A circuit board lies in an open tray at the top of a drone's camera gimbal, in the dust of the rotors' wash. Design what shuts it in and also holds it down; 5,000 a year.

Take the board's top face as zero height and the pan axis as centre. The board is 42 mm wide in x and 50 mm long in y. Under it the tray has bosses for 2.2 mm screws at x = ±16, y = ±19; the screws' heads are 4.2 mm across. The tray's rim is at 3 mm. Its mouth there is 60 mm long in y and 47 mm wide in x at the waist, widening from y = ±16 to 55 mm at y = ±23, inside walls of 1.5 mm; the dampers' cups, 14.4 mm across, fill its corners up to the rim. A slip ring, 12 mm across and 10 mm high, stands in the centre. Rubber dampers 12.6 mm across stand at x = ±28, y = ±28. The plate above them is at 21 mm and can come 3 mm nearer. A lead drops in at x = 0, y = 13; its plug needs an opening of 9.6 x 5 mm. The load is only the cover's and the board's own weight at 3 g.

With hardly any load, this is a thin moulded shell. PC-ABS with a 1.3 mm wall is tough enough for handling and keeps it light.

The dome is about 45 x 53 mm at its rim, so it overlaps the board all round, and its rounded corners stay clear of the dampers. It rises to 14 mm. That leaves 2.7 mm over the slip ring and 7 mm under the plate, more than the 3 mm of movement.

Four posts reach down to the board at zero height. The same four screws therefore clamp cover and board to the tray. Each post is a tube, 6.7 mm outside, with a 4.5 mm well for the screw's head and a 1.1 mm floor at the bottom. A short screw then does, and its head lies out of sight. The wells widen upward by 0.6° so that the mould can leave them. The rim ends at 3.2 mm. A slot of 9.6 x 5 mm in the top passes the plug.

The dome alone wouldn't keep the dust out. It lies inside the tray's mouth and would leave it open by 1.1 mm along each side, 3.6 mm at each end and about 4 mm beside the cups, where the mouth widens. So the rim has a flat brim, 1.3 mm thick with its underside at 3.2 mm, that follows the tray's outline and reaches 1 mm over its walls: 49 mm wide at the waist and 62 mm long. Hollows 14 mm across leave the dampers 0.7 mm free and still cover the edges of their cups by 0.2 mm. Only the 0.2 mm under the brim stays open; it makes sure that the screws press the posts on the board and not the brim on the tray.

The slot would let dust in round the lead too. Once the lead is in, a slit plug of soft foam, 11 x 6 mm and 5 mm high, is slipped round it from the side and pressed into the slot. It is at least 1 mm too large each way, so it grips the slot's edges. It stands 2 mm out of the top, which leaves 5 mm under the plate for the 3 mm of movement. The lead stays slack above it.

The part in CadQuery (millimetres):

```python
"""Gimbal cover. The pan axis is x = y = 0; the board's top face, zero height in the brief, lies at z = 107 here."""

import math
import cadquery as cq

FINE_DRAFT = 0.6  # bores, ribs and guides
CLEAR = 2.4
WELL_D = 4.8
DAMPER_SQUARE = 56
PLATE_H = 9
PLATE_HALF = 31.5
PLATE_WAIST = 25
LOWER_PLATE_Z = 101
GIMBAL_BOARD, GIMBAL_BOARD_Z = (42, 50, 1), 106
COVER_SCREWS = [(s * 16, t * 19) for s in (1, -1) for t in (1, -1)]
COVER = [(109, 22.5, -26.5, 26.5, 6), (114, 22, -26, 26, 6), (118, 19, -23, 23, 5), (121, 11, -14, 14, 4)]
BRIM_INSET, BRIM_T, BRIM_HOLLOW = 0.5, 1.3, 14  # from the tray's outside, thickness, and width of the hollows round the dampers
LEAD_HOLE = (0, 13)
LEAD_SLOT = (9.6, 5)


def sin(a):
    return math.sin(math.radians(a))


def cos(a):
    return math.cos(math.radians(a))


def tan(a):
    return math.tan(math.radians(a))


def screw_bosses(d, z0, z1, draft):
    """Round bosses or holes at the cover's screws, d across at z0. Draft narrows them toward z1; negative draft widens them."""
    cone = cq.Solid.makeCone(d / 2, d / 2 - (z1 - z0) * tan(draft), z1 - z0, cq.Vector(0, 0, z0))
    return cq.Workplane("XY").pushPoints(COVER_SCREWS).eachpoint(lambda loc: cone.moved(loc))


def between(rows, s):
    """The row at s, on curves that pass through the rows and never overshoot them."""
    s = min(max(s, rows[0][0]), rows[-1][0])
    rates = [[(v - u) / (b[0] - a[0]) for u, v in zip(a, b)] for a, b in zip(rows, rows[1:])]
    slopes = [rates[0], *([2 * p * q / (p + q) if p * q > 0 else 0 for p, q in zip(a, b)] for a, b in zip(rates, rates[1:])), rates[-1]]
    k = min(sum(r[0] <= s for r in rows), len(rows) - 1) - 1
    h = rows[k + 1][0] - rows[k][0]
    t = (s - rows[k][0]) / h
    return [(1 + 2 * t) * (1 - t) ** 2 * a + t * (1 - t) ** 2 * h * p + t * t * (3 - 2 * t) * b + t * t * (t - 1) * h * q
            for a, b, p, q in zip(rows[k], rows[k + 1], slopes[k], slopes[k + 1])]


def oval(s, half, low, high, n):
    """A closed section at height s, from low to high. n: 2 is an ellipse, 6 nearly square."""
    points = []
    for a in range(270, 630, 10):
        r = (abs(cos(a)) ** n + abs(sin(a)) ** n) ** (-1 / n)
        points.append(cq.Vector(half * r * cos(a), (low + high) / 2 + (high - low) / 2 * r * sin(a), s))
    return cq.Wire.assembleEdges([cq.Edge.makeSpline(points, periodic=True, parameters=list(range(len(points) + 1)))])


def hull(rows, wall=0, count=6):
    """A smooth body lofted along z through the rows. With a wall: the room in it, open at the bottom."""
    first, last, steps = rows[0][0], rows[-1][0] - wall, 200
    fine = [between(rows, first + (last - first) * k / steps) for k in range(steps + 1)]
    run = [0]
    for a, b in zip(fine, fine[1:]):
        run.append(run[-1] + math.dist(a[:3], b[:3]))
    sections = []
    for k in range(count):
        goal = run[-1] * k / (count - 1)
        i = min(sum(length <= goal for length in run), steps) - 1
        s = first + (last - first) * (i + (goal - run[i]) / (run[i + 1] - run[i])) / steps
        near = [(between(rows, s + wall * sin(a)), wall * cos(a)) for a in range(-90, 91, 10)]
        sizes = min(r[1] - w for r, w in near), max(r[2] + w for r, w in near), min(r[3] - w for r, w in near)
        sections.append(oval(s, *sizes, between(rows, s)[4]))
    return cq.Workplane(obj=cq.Solid.makeLoft(sections))


COVER_FOOT, COVER_RIM = GIMBAL_BOARD_Z + GIMBAL_BOARD[2], LOWER_PLATE_Z + PLATE_H + 0.2
COVER_WELL = COVER_FOOT + 1.1
DAMPERS = [(s * DAMPER_SQUARE / 2, t * DAMPER_SQUARE / 2) for s in (1, -1) for t in (1, -1)]


def plate_outline(inset=0):
    """The corners of the tray's outline at its rim, or of one inside it."""
    w, h, c = PLATE_WAIST - inset, PLATE_HALF - inset, DAMPER_SQUARE / 2
    side = [(c + 1 - inset, -h), (c + 1 - inset, -c + 5), (w, -c + 12), (w, c - 12), (c + 1 - inset, c - 5), (c + 1 - inset, h)]
    return side + [(-x, -y) for x, y in side]


def cover_brim():
    """It lies over the tray's walls and the edges of the dampers' cups, and keeps the dust out."""
    return (
        cq.Workplane("XY", origin=(0, 0, COVER_RIM))
        .polyline(plate_outline(BRIM_INSET))
        .close()
        .extrude(BRIM_T)
        .edges("|Z")
        .fillet(BRIM_INSET)
        .pushPoints(DAMPERS)
        .circle(BRIM_HOLLOW / 2)
        .cutBlind(BRIM_T)
    )


def cover_wells():
    return screw_bosses(WELL_D - 0.3, COVER_WELL, COVER[-1][0], -FINE_DRAFT)


below_rim = cq.Workplane("XY", origin=(0, 0, COVER_FOOT)).box(60, 60, COVER_RIM - COVER_FOOT, centered=(True, True, False))
inside = (
    hull(COVER, 0.5)
    .union(below_rim)
    .intersect(screw_bosses(WELL_D + 1.9, COVER_FOOT, COVER[-1][0], -FINE_DRAFT))
)
screw_holes = (
    cq.Workplane("XY", origin=(0, 0, COVER_FOOT))
    .pushPoints(COVER_SCREWS)
    .circle(CLEAR / 2)
    .extrude(COVER_WELL - COVER_FOOT)
)
# passes the lead's plug; slit foam then closes it
lead_slot = (
    cq.Workplane("XY", origin=(*LEAD_HOLE, COVER[1][0]))
    .rect(*LEAD_SLOT)
    .extrude(COVER[-1][0] - COVER[1][0])
    .edges("|Z")
    .fillet(1.2)
)

cover = (
    hull(COVER)
    .cut(below_rim)
    .union(cover_brim())
    .cut(hull(COVER, 1.3))
    .union(inside)
    .cut(cover_wells())
    .cut(screw_holes)
    .cut(lead_slot)
)

result = cover
```
